The pinion turns the lead screw of a handheld surgical tool. A servo drives it through a 22-tooth spur gear of module 0.3 and 20° pressure angle, on an axis 5.4 mm away. The gear is 4.5 mm wide and hardened to 48 HRC; its profile shift is still free and may be matched to the pinion.

- The screw's end is 1.97 mm across, with a flat 0.2 mm deep, and offers 4.5 mm of length.
- Speed 3,000 rpm, reversing constantly.
- Peak torque 0.075 N m.
- Backlash should be small, but the teeth must never bind.
- Oil is renewed only after each wash, before steam sterilising.
- 400 a year.

The axis distance settles the tooth count: 2 × 5.4 / 0.3 is 36 teeth in all, which leaves 14 for the pinion.

Fourteen standard teeth would be undercut at the root, where a pinion this small can least afford it. A profile shift of +0.3 avoids that, and −0.3 on the gear keeps the axes at 5.4 mm. Each tooth is thinned by 0.04 mm for backlash.

At peak the teeth carry 0.075 N m / 2.1 mm, or 36 N, with little oil. That calls for 420 stainless, hobbed and then hardened to 52 HRC. Being harder than the gear, it is less likely to gall.

Between the 2 mm bore and the tooth roots only 0.8 mm of rim remains, too thin for a press fit. The bore therefore has a flat that takes the torque, and retaining compound takes up the play. The teeth run the full 4.5 mm, with no hub.

The model, in FreeCAD:

```python
"""Pinion."""

import math
import FreeCAD as App
import Part
from FreeCAD import Vector

MODULE = 0.3
PINION_TEETH = 14
SHIFT = 0.3
BACKLASH = 0.04
GEAR_WIDTH = 4.5
PINION_BORE = 2
FLAT_DEPTH = 0.2


def flatted(diameter):
    """A shaft's section with one flat."""
    radius = diameter / 2
    x = radius - FLAT_DEPTH
    y = math.sqrt(radius**2 - x**2)
    top, bottom = Vector(x, y, 0), Vector(x, -y, 0)
    arc = Part.Arc(top, Vector(-radius, 0, 0), bottom).toShape()
    flat = Part.LineSegment(bottom, top).toShape()
    return Part.Face(Part.Wire([arc, flat]))


def tip_diameter(teeth, shift):
    return MODULE * (teeth + 2 + 2 * shift)


def polar(radius, angle):
    return Vector(radius * math.cos(angle), radius * math.sin(angle), 0)


def spur_outline(teeth, shift):
    """Involute teeth of 20 degrees, the first on +x."""
    pressure = math.radians(20)
    pitch, tip = MODULE * teeth / 2, tip_diameter(teeth, shift) / 2
    base, root = pitch * math.cos(pressure), tip - 2.25 * MODULE
    thickness = MODULE * (math.pi / 2 + 2 * shift * math.tan(pressure)) - BACKLASH
    step = 2 * math.pi / teeth

    def flank(radius, side, tooth):
        roll = math.acos(min(base / radius, 1))
        half = thickness / (2 * pitch) + math.tan(pressure) - pressure - math.tan(roll) + roll
        return polar(radius, tooth * step + side * half)

    def spline(points):
        curve = Part.BSplineCurve()
        curve.interpolate(points)
        return curve.toShape()

    radii = [root + (tip - root) * k / 5 for k in range(6)]
    edges = []
    for tooth in range(teeth):
        rising = [flank(r, -1, tooth) for r in radii]
        falling = [flank(r, 1, tooth) for r in reversed(radii)]
        following = flank(root, -1, tooth + 1)
        edges += [
            spline(rising),
            Part.Arc(rising[-1], polar(tip, tooth * step), falling[0]).toShape(),
            spline(falling),
            Part.Arc(falling[-1], polar(root, (tooth + 0.5) * step), following).toShape(),
        ]
    return Part.Face(Part.Wire(edges))


pinion = spur_outline(PINION_TEETH, SHIFT).extrude(Vector(0, 0, GEAR_WIDTH))
pinion = pinion.cut(flatted(PINION_BORE).extrude(Vector(0, 0, GEAR_WIDTH)))

result = pinion
Part.show(result)
```
